Needed: the plate that joins a bought screw jack to the two ears on which it swings, in a turntable's tilt drive.

From the jack's screw axis:
- The jack's foot is flat, 228 high × 120 wide, with four M12 threads 22 mm deep at 98 mm above and below and 25 mm to each side.
- The 36 mm screw travels through the plate and needs at least 3 mm clear all round.
- On the opposite face, two 20 mm thick ears are welded on, their outer faces 120 mm apart. They meet the plate from 10 mm above the axis to 60 mm below.
- Thrust in use: up to 10 kN pressing the jack's foot onto the plate, and up to 5 kN pulling it away. If the drive runs into an end stop, 25 kN either way.
- Abrasive dust. 20 a year.

The pressing force passes through the jack's solid foot and the plate into the ears, so it hardly bends the plate. The pull is what sizes it. The upper two screws take 2.5 kN at 88 mm above the ears' top edge. That section is weakened by the screw's hole to about 79 mm of width. At 20 mm thick the stress there is 2500·88/5240 = 42 MPa in use. A run into the end stop makes it 210 MPa, just below the yield of S235.

The outline follows the jack's foot, 228 × 120 mm. A 46 mm hole leaves 5 mm round the screw. Outline and hole are laser-cut.

The four screw holes are counterbored 8 mm deep on the ears' side. That leaves 12 mm under the heads, and an M12×30 screw then engages 18 mm of the jack's thread.

The part in CadQuery (millimetres):

```python
"""Yoke plate, lying flat: its height runs along x, the screw's axis is z, and the ears' side is at z = 0."""

import cadquery as cq

CLEARANCE = {3: 3.4, 4: 4.5, 5: 5.5, 6: 6.6, 8: 9, 10: 11, 12: 13, 16: 18.5}
CAP_HEAD = {3: 5.5, 4: 7, 5: 8.5, 6: 10, 8: 13, 10: 16, 12: 18, 16: 24}
YOKE_THICKNESS = 20
YOKE_WIDTH = 120
YOKE_HEIGHT = 228
YOKE_HOLE = 46
JACK_SCREWS = [(x, y) for x in (-98, 98) for y in (-25, 25)]


def make_yoke_plate():
    return (
        cq.Workplane("XY")
        .box(YOKE_HEIGHT, YOKE_WIDTH, YOKE_THICKNESS, centered=(True, True, False))
        .edges("|Z")
        .fillet(3)
        .faces("<Z")
        .workplane(origin=(0, 0, 0))
        .hole(YOKE_HOLE)
        .pushPoints(JACK_SCREWS)
        .cboreHole(CLEARANCE[12], CAP_HEAD[12] + 1.5, 8)
    )


result = make_yoke_plate()
```
